In an air spindle for grinding wafers, a disc on the shaft floats between two thrust faces. This ring holds those faces apart. Datum: spindle axis, z = 0 on the lower thrust plate.
- Shaft disc: 130 mm in diameter, 19.96 mm thick, of stainless steel 420, turning at 7000 rpm. It needs an air film of 0.02 mm on each side.
- Thrust plate below and bearing flange above: both 170 mm outside, flat where they meet the ring.
- Six M8 bolts on a 150 mm circle pass through and clamp the stack.
- Air at 0.5 to 0.8 MPa crosses from the upper part to the lower through 6 mm passages, 75 mm from the axis and midway between two bolts.
- Air spent by both films arrives at the disc's edge and must get out.
- A wheel guard with a bore of 214 mm surrounds the stack.
- Make 120 a year.

The thickness is the whole point of this ring: 19.96 + 2 × 0.02 = 20.00 mm. Any error goes straight into the air films, so the ring is turned and then its two faces are ground.

It is made of the same 420 steel as the shaft. When the spindle warms, disc and ring grow alike and the films keep their height; aluminium would open them.

The bore is 133 mm, which leaves 1.5 mm all round the disc. Spent air gathers there and leaves by one radial hole of 5 mm. Without that hole the pressure round the disc would rise and the films would lose their outward flow.

The outside follows the neighbours at 170 mm, so the wall is 18.5 mm. That has room for the 9 mm bolt holes, with 4 mm of steel left toward the bore, and for the 6 mm air passage, which crosses between two bolts and stays apart from the vent on the opposite side.

CAD program (build123d, mm):

```python
"""Thrust spacer. Here z = 0 is the grinding wheel's face; the ring stands on the lower thrust plate at z = 80."""

import math
from dataclasses import dataclass, replace
from build123d import *

X, Y, Z = Vector(1, 0, 0), Vector(0, 1, 0), Vector(0, 0, 1)
CUT = Mode.SUBTRACT


def polar(radius, angle):
    return radius * math.cos(math.radians(angle)), radius * math.sin(math.radians(angle))


def circle(diameter, count, z, start=0, centre=(0, 0)):
    """Points on a bolt circle."""
    return [(centre[0] + x, centre[1] + y, z) for x, y in (polar(diameter / 2, start + 360 * k / count) for k in range(count))]


def facing(origin, z_way, x_way=None):
    """The place at origin whose z axis points along z_way."""
    return Location(Plane(origin, x_way or (Y if abs(z_way.X) > 0.9 else X), z_way))


@dataclass(frozen=True)
class Screws:
    """A set of like screws, which gives the holes of both pieces and the places of the screws."""
    m: float
    length: float
    grip: float  # from the head's seat to the start of the thread
    seats: list
    out: Vector = None  # the way the heads look; up if left out
    sink: float = 0  # depth of the counterbore
    head: str = "Cap"
    nut: str = ""  # "Slot", "Clinch" or "Hex" where the thread isn't in the piece
    slot: Vector = None  # the way the profile's slot runs

    def places(self, depth=0):
        return [facing(seat, self.out or Z, self.slot) * Pos(0, 0, -depth) for seat in self.seats]

    def toward(self, way):
        """Those of the set that lie on one side of the origin."""
        return replace(self, seats=[s for s in self.seats if way.dot(Vector(s)) > 1])

    def diagonal(self):
        """Two opposite corners of a set of four, where the load is light."""
        return replace(self, seats=self.seats[::3])

    def at(self, *places):
        """The same set on each of several units that are placed alike."""
        turn = lambda way: way and (Rot(*places[0].orientation) * Pos(way)).position
        return replace(self, seats=[tuple((p * Pos(s)).position) for p in places for s in self.seats], out=turn(self.out or Z), slot=turn(self.slot))


CLEAR = {2: 2.4, 3: 3.4, 4: 4.5, 5: 5.5, 6: 6.6, 8: 9, 10: 11, 12: 13.5, 16: 17.5}
COUNTERBORE = {2: 4.4, 3: 6, 4: 8, 5: 10, 6: 11, 8: 15, 10: 18, 12: 20, 16: 26}
SPINDLE_D = 170
SPINDLE_Z = (118, 440)
THRUST_D = 130
THRUST_Z = (80, 100)
GALLERY_Y = -75
GALLERY_D = 6
NOSE_Z = (52, 66)
STACK_BOLTS = Screws(8, 70, SPINDLE_Z[0] - NOSE_Z[0] - 9, circle(150, 6, NOSE_Z[0] + 9), -Z, 9)
SKETCH_PLANE = {"x": Plane.YZ, "y": Plane.XZ, "z": Plane.XY}  # sketch coordinates: (y, z), (x, z), (x, y)
ALONG = {"x": X, "y": Y, "z": Z}


def pad(face, axis, ends, mode=Mode.ADD):
    """Extrudes a sketch between two coordinates on an axis."""
    extrude(Pos(ALONG[axis] * min(ends)) * (SKETCH_PLANE[axis] * face), abs(ends[1] - ends[0]), dir=ALONG[axis], mode=mode)


def disc(d, ends, mode=Mode.ADD, at=((0, 0),), axis="z", bore=0):
    """Round bosses, rings or holes along an axis."""
    with BuildSketch(mode=Mode.PRIVATE) as sketch:
        with Locations(*[p[:2] for p in at]):
            Circle(d / 2)
            if bore:
                Circle(bore / 2, mode=CUT)
    pad(sketch.sketch, axis, ends, mode)


def spun(*corners):
    """The solid of an outline of (diameter, z) corners about z."""
    return Solid.revolve(Face(Wire.make_polygon([(d / 2, 0, z) for d, z in corners])), 360, Axis.Z)


def turned(*corners, mode=Mode.ADD, at=(Location(),)):
    add([place * spun(*corners) for place in at], mode=mode)


def stairs(z, steps):
    """The corners of steps that start at z; each step is (diameter, the z where it ends)."""
    return [(d, level) for (d, end), start in zip(steps, [z, *(end for _, end in steps)]) for level in (start, end)]


def stepped(z, *steps, mode=Mode.ADD, at=(Location(),)):
    """A stepped shaft or bore."""
    turned((0, z), *stairs(z, steps), (0, steps[-1][1]), mode=mode, at=at)


def lathed(z, outside, inside=(), lead=0.5):
    """A piece of steps outside and inside; its ends, shoulders and mouths have a lead-in."""
    points = [Vector(d / 2, level) for d, level in stairs(z, outside) + stairs(z, inside or [(0, outside[-1][1])])[::-1]]
    corners = []
    for a, b, c in zip(points[-1:] + points, points, points[1:] + points):
        chamfered = lead and b.X and (b - a).cross(c - b).Z > 0 and min((b - a).length, (c - b).length) > 2.5 * lead
        corners += [b + (p - b).normalized() * lead for p in (a, c)] if chamfered else [b]
    turned(*[(2 * p.X, p.Y) for p in corners])


def drill(*sets):
    """Clearance holes and counterbores."""
    for s in sets:
        stepped(-s.grip, (CLEAR[s.m], 0), *[(COUNTERBORE[s.m] + 2 * (s.head == "Sealing"), s.sink)] * bool(s.sink), mode=CUT, at=s.places())


def gallery(ends, y=GALLERY_Y):
    disc(GALLERY_D, ends, CUT, [(0, y)])


with BuildPart() as spacer:
    lathed(THRUST_Z[0], [(SPINDLE_D, THRUST_Z[1])], [(THRUST_D + 3, THRUST_Z[1])])
    gallery(THRUST_Z)
    disc(5, (0, SPINDLE_D), CUT, [(0, sum(THRUST_Z) / 2)], "y")  # vent
    drill(STACK_BOLTS)

result = spacer.part
```
